A robot's pan-tilt camera of about 0.75 kg turns on top of a fixed post, and this piece joins the two. The post is 28 mm across, with an M8 thread 15 mm deep in its upper end. On the same axis, the pan servo's shaft points down from the turning housing: 14 mm across, with a flat 6 mm from the axis, and 16 mm long below the housing's underside, which should turn 50 to 60 mm above the post. The shaft must not slip at 1.5 N m, and must come free again for service; the robot works in rain and jolts over kerbs, and 20 are built a year.

Both joints lie on one axis, so one stepped hole serves them. At the bottom, a 9 mm hole passes an M8 screw. Above it, a 14 mm bore, 25 mm deep, first takes that screw's 13 mm head and then the servo's shaft.

The piece is 53 mm long. With a 3 mm gap, the housing turns 56 mm above the post, and 13 mm of shaft sits in the bore, 4 mm clear of the screw head. Under the head 28 mm of metal remain, so an M8 × 40 screw reaches 12 mm into the post.

An M4 set screw, 5 mm below the top, bears on the shaft's flat. I use a 32 × 36 mm block, because a flat side is easy to drill and leaves 9 mm of thread for that screw. That is not a usual bar size, and stock bar lacks the block's 3 mm corner radii. So it is sawn from 40 × 40 mm 6061-T6 bar, and its sides and corners are milled; then it is faced, and bored on the mill.

The part in FreeCAD (millimetres):

```python
"""Camera neck. Its bore takes the screw's head, and above that the pan servo's shaft."""

import FreeCAD as App
import Part
from FreeCAD import Vector

NECK = (32, 36, 53)
NECK_CBORE = 25
SERVO_SHAFT = 14
CLEARANCE = {2: 2.4, 2.5: 2.9, 3: 3.4, 4: 4.5, 5: 5.5, 6: 6.6, 8: 9}

SET_SCREW_Z = NECK[2] - 5
NECK_SET = (4, (NECK[0] - SERVO_SHAFT) / 2 + 0.5)  # diameter, depth

block = Part.makeBox(*NECK, Vector(-NECK[0] / 2, -NECK[1] / 2, 0))
corners = [e for e in block.Edges if e.BoundBox.ZLength > NECK[2] / 2]
block = block.makeFillet(3, corners)

bore = Part.makeCylinder(CLEARANCE[8] / 2, NECK[2] + 2, Vector(0, 0, -1))
counterbore = Part.makeCylinder(SERVO_SHAFT / 2, NECK_CBORE + 1, Vector(0, 0, NECK[2] - NECK_CBORE))
set_screw = Part.makeCylinder(
    NECK_SET[0] / 2, NECK_SET[1] + 0.5, Vector(-NECK[0] / 2 - 0.5, 0, SET_SCREW_Z), Vector(1, 0, 0)
)

result = block.cut(bore).cut(counterbore).cut(set_screw)
Part.show(result)
```
